A make-up compact needs a lid that carries its mirror and opens at 5 to 20 N of thumb force, 3,000 times. Datum: the shut lid's rim plane, which meets the tray's rim at the front and stands 0.15 mm above it at the hinge; centre of the tray's 108.5 mm square body; y rearward, z up.

Tray: rim x ±54.25, from y −54.25 to two rear ears ending at y 59.75, inner faces x ±41.75. Hinge axis y 56.94, z −3.33; coiled spring pins, 2 x 16 mm, inner ends x ±35. The lid turns 180° and must hold any angle. The tray's catch bead is 6 mm long, radius 0.6 mm, crest y −53.15, z −1.9, in a recess 40 mm wide and 1.6 mm deep.

Inside: glass 105.5 x 109 x 1 mm on 1.2 mm tape, reaching back to y 56.5. The tray's deck rises 0.5 mm above the tray's rim, to y 58.15 at the ears.

Keep within 7 mm above the rim. It must survive a 1 m drop. We need 300,000 yearly.

The front wall must spring and the rear one must carry the hinge, so they differ: 1.1 mm and 2.5 mm, under a 1.5 mm top. ABS, injection moulded, suits both.

The front wall runs down as a tab, 22.5 mm wide and 3.4 mm long. Its barb overlaps the bead by 0.45 mm, and a 45° ramp lets the thumb release it.

Two knuckles, 11 mm long and 5 mm thick, leave 0.2 mm to each ear. Their 2.05 mm bores squeeze the pins for friction, then narrow to 1.5 mm to stop them creeping inward. A gusset leads each into the rear wall, and an apron between them hides the hinge gap. A 0.8 mm rebate clears the deck at the ears.

The glass can't drop in past the knuckles. It slides home on two 1 mm ledges, then settles on the tape. Bar slides shape the knuckles' inner side and draw out forward; for that the lid lies aslant in its mould, and the rear wall leans 3.5°.

The model, in FreeCAD:

```python
"""Lid."""

from math import cos, radians, sin, tan
import FreeCAD as App
import Part
from FreeCAD import Vector

WIDTH, EAR = 108.5, 5.5  # a square body, with two hinge ears behind it
FRONT, REAR = -WIDTH / 2, WIDTH / 2 + EAR
CORNER_R, INNER_R, EDGE_R = 0.8, 0.4, 0.3
DRAFT, SHUT_OFF = 1, 5  # degrees: on walls, and on edges where the parting line steps
LEAN = tan(radians(DRAFT))
BASE_H, BASE_WALL = 6.5, 1.4
RECESS_W, RECESS_D = 40, 1.6
NOTCH_W = 83.5
LID_H, LID_WALL = 5.5, 1.1
LID_TOP = 1.5
REAR_WALL = 2.5  # it carries the hinge's torque
HEEL_R, COVE_R = 3, 1  # outside and inside the rear top edge, which glides on the table when the lid leans back
REBATE_H, REBATE_R = 0.8, 0.5  # in the rear wall, over the deck's ears
REAR_DRAFT = 3.5  # the lid lies aslant in its mould, whose slides draw out from behind the knuckles under the front wall
REAR_LEAN = tan(radians(REAR_DRAFT))
LEDGE_L, LEDGE_H = 3.5, 1  # behind each knuckle: the glass is slid home on them before it touches the tape
POCKET_H = LID_H - LID_TOP
LEDGE_Y, LEDGE_Z = REAR - REAR_WALL - LEDGE_L, POCKET_H - LEDGE_H
KNUCKLE_R, KNUCKLE_L = 2.5, 11
APRON_H, APRON_SLOPE = 5, 10  # it tapers past the bores to a blunt edge
NECK_SLOPE, NECK_R = 40, 1.5  # a gusset from knuckle to rear wall
SIDE_PLAY = 0.2
RIM_GAP = 0.15  # at the hinge, so that the rims always meet at the front first
AXIS_Y, AXIS_Z = (REAR + WIDTH / 2 - BASE_H * LEAN) / 2, (BASE_H + RIM_GAP) / 2
KNUCKLE_X = NOTCH_W / 2 - SIDE_PLAY  # its outer end
PIN_L = 16
KNUCKLE_BORE = 2.05
MOUTH_D, LEAD = 2.4, 0.4  # lead-ins
TAIL_D = 1.5  # the knuckle's bore narrows beyond the pin, and stops it
BOSS_X = 51
PIN_X = BOSS_X - PIN_L  # its inner end
TAB_W, TAB_L, TAB_R = 22.5, 3.4, 0.5
RELIEF_D = 0.1
BEAD_R = 0.6
BEAD_DROP = 1.9
BEAD_Y = FRONT + RECESS_D + RELIEF_D
BARB_L, BARB_LAND = 6, 0.15  # inside the tab
BARB_GRIP, RAMP = 0.45, radians(45)  # overlap with the bead; slant of the holding ramp
PRELOAD = 0.1  # the shut tab stays sprung so far, and draws the rims together
RIB_H = 0.25  # it runs out up the wall; the bead lies in the groove between it and the barb
BARB_Y = BEAD_Y - BEAD_R + BARB_GRIP  # its crest
BARB_Z = -BEAD_DROP - BEAD_R / sin(RAMP) + (BEAD_Y - BARB_Y + PRELOAD) / tan(RAMP)


def polygon(points):
    """The flat face within a closed outline of (x, y, z) points."""
    corners = [Vector(*p) for p in points]
    return Part.Face(Part.makePolygon(corners + corners[:1]))


def edge_at(shape, x, y, z):
    """The edge whose middle lies nearest to a point."""
    point = Vector(x, y, z)
    return min(shape.Edges, key=lambda e: e.CenterOfMass.distanceToPoint(point))


def bores(z, steps):
    """The two pin bores on the hinge's axis; steps are (x, diameter), from the mouth inward."""
    half = [(steps[-1][0], 0), (steps[0][0], 0), *[(x, d / 2) for x, d in steps]]
    profile = polygon([(x, AXIS_Y + r, z) for x, r in half])
    bore = profile.revolve(Vector(0, AXIS_Y, z), Vector(1, 0, 0), 360)
    return bore.fuse(bore.mirror(Vector(0, 0, 0), Vector(1, 0, 0)))


def knuckle_bores():
    return bores(-AXIS_Z, [(KNUCKLE_X, MOUTH_D), (KNUCKLE_X - LEAD, KNUCKLE_BORE), (PIN_X, KNUCKLE_BORE), (KNUCKLE_X - KNUCKLE_L, TAIL_D)])


def lid_form(wall, rear_wall, height, corner_r, heel_r):
    """The outside of the lid, still solid, or (less its walls) its pocket."""
    side, front, rear = WIDTH / 2 - wall, FRONT + wall, REAR - rear_wall
    top_side, top_front, top_rear = side - height * LEAN, front + height * LEAN, rear - height * REAR_LEAN
    across = polygon(
        [(-side, -WIDTH, 0), (side, -WIDTH, 0), (top_side, -WIDTH, height), (-top_side, -WIDTH, height)]
    ).extrude(Vector(0, 2 * WIDTH, 0))
    form = polygon(
        [(-WIDTH, front, 0), (-WIDTH, rear, 0), (-WIDTH, top_rear, height), (-WIDTH, top_front, height)]
    ).extrude(Vector(2 * WIDTH, 0, 0)).common(across)
    corners = [edge_at(form, x, (front + top_front) / 2, height / 2) for x in (-side, side)]
    form = form.makeFillet(corner_r, corners)
    form = form.makeFillet(heel_r, [edge_at(form, 0, top_rear, height)])
    return form.makeFillet(EDGE_R, [edge_at(form, 0, top_front, height)])  # it runs on along the sides and over the heel


def lid_pocket():
    hinge_x = (NOTCH_W + BASE_WALL) / 2
    hinge = polygon(
        [(-hinge_x, -WIDTH, 0), (hinge_x, -WIDTH, 0), (hinge_x + LID_H, -WIDTH, LID_H), (-hinge_x - LID_H, -WIDTH, LID_H)]
    ).extrude(Vector(0, 2 * WIDTH, 0))
    rebates = lid_form(LID_WALL, LID_WALL, REBATE_H, INNER_R, REBATE_R).cut(hinge)
    return lid_form(LID_WALL, REAR_WALL, POCKET_H, INNER_R, COVE_R).fuse(rebates)


def tab_outline():
    """The tab and a strip of the wall above it, on the lid's front face."""
    tip_x = TAB_W / 2 - TAB_L * tan(radians(SHUT_OFF))
    half = [(RECESS_W / 2, LID_WALL), (RECESS_W / 2, 0), (TAB_W / 2, 0), (tip_x, -TAB_L)]
    outline = half + [(-x, y) for x, y in reversed(half)]
    return polygon([(x, FRONT + y * sin(radians(DRAFT)), y * cos(radians(DRAFT))) for x, y in outline])


inner_rear, slope = REAR - REAR_WALL, radians(NECK_SLOPE)
apron_y = inner_rear + APRON_H * tan(radians(APRON_SLOPE))
# The rear wall runs on down as an apron that hides the notch, with a knuckle at each end; their ends are square thrust faces
neck_y, neck_z = AXIS_Y - KNUCKLE_R * sin(slope), KNUCKLE_R * cos(slope) - AXIS_Z
root_z = neck_z + (inner_rear - neck_y) * tan(slope)
root, nook = [(inner_rear - z * REAR_LEAN, z) for z in (root_z, LEDGE_Z)]
barrel = Part.Arc(
    Vector(-KNUCKLE_X, neck_y, neck_z),
    Vector(-KNUCKLE_X, AXIS_Y, -AXIS_Z - KNUCKLE_R),
    Vector(-KNUCKLE_X, AXIS_Y + KNUCKLE_R, -AXIS_Z),
).toShape()
flanks = Part.makePolygon([
    Vector(-KNUCKLE_X, y, z)
    for y, z in [
        (AXIS_Y + KNUCKLE_R, -AXIS_Z),
        (REAR, 0),
        (inner_rear, POCKET_H),
        (LEDGE_Y - LEDGE_H * REAR_LEAN, POCKET_H),
        (LEDGE_Y, LEDGE_Z),
        nook,
        root,
        (neck_y, neck_z),
    ]
])
knuckle = Part.Face(Part.Wire([barrel, *flanks.Edges])).extrude(Vector(2 * KNUCKLE_X, 0, 0))
knuckle = knuckle.makeFillet(NECK_R, [edge_at(knuckle, 0, *root)])
knuckle = knuckle.makeFillet(INNER_R, [edge_at(knuckle, 0, *nook)])
between = polygon([
    (KNUCKLE_L - KNUCKLE_X, y, z)
    for y, z in [(0, LID_H), (0, -BASE_H), (REAR, -BASE_H), (REAR, -APRON_H), (apron_y, -APRON_H), (inner_rear, 0), (inner_rear, LID_H)]
]).extrude(Vector(2 * (KNUCKLE_X - KNUCKLE_L), 0, 0))
apron = knuckle.cut(between)

# A blend leads the stop's load from each knuckle into the rim
corner = Vector(KNUCKLE_X, inner_rear, 0)
rim_end, knuckle_end = corner + Vector(INNER_R, 0, 0), corner + Vector(0, 0, -INNER_R)
hollow = Part.Arc(
    rim_end,
    corner + Vector(INNER_R * (1 - cos(radians(45))), 0, -INNER_R * (1 - sin(radians(45)))),
    knuckle_end,
).toShape()
blend = Part.Face(
    Part.Wire([Part.makeLine(corner, rim_end), hollow, Part.makeLine(knuckle_end, corner)])
).extrude(Vector(0, REAR_WALL - EDGE_R, 0))

tab = tab_outline().extrude(Vector(0, LID_WALL, 0))
tab = tab.makeFillet(
    TAB_R,
    [e for e in tab.Edges if e.BoundBox.XLength < 0.01 and abs(e.CenterOfMass.x) < TAB_W / 2 + TAB_R],
)

# The barb's holding ramp presses on the bead when the lid is shut; its lead-in runs to the tab's tip
root_y, tip_z = FRONT + LID_WALL - TAB_L * sin(radians(DRAFT)), -TAB_L * cos(radians(DRAFT))
barb = polygon([
    (-BARB_L / 2, y, z)
    for y, z in [(root_y, tip_z), (BARB_Y, BARB_Z - BARB_LAND), (BARB_Y, BARB_Z), (root_y, BARB_Z + (BARB_Y - root_y) / tan(RAMP))]
]).extrude(Vector(BARB_L, 0, 0))
rib = polygon([
    (-BARB_L / 2, y, z)
    for y, z in [(root_y, BEAD_R - BEAD_DROP), (FRONT + LID_WALL + RIB_H, BEAD_R - BEAD_DROP + RIB_H), (root_y, LID_H)]
]).extrude(Vector(BARB_L, 0, 0))

lid = (
    lid_form(0, 0, LID_H, CORNER_R, HEEL_R)
    .cut(lid_pocket())
    .fuse(apron)
    .fuse(blend)
    .fuse(blend.mirror(Vector(0, 0, 0), Vector(1, 0, 0)))
    .cut(knuckle_bores())
    .fuse(tab)
    .fuse(barb)
    .fuse(rib)
    .removeSplitter()
)

result = lid
Part.show(result)
```
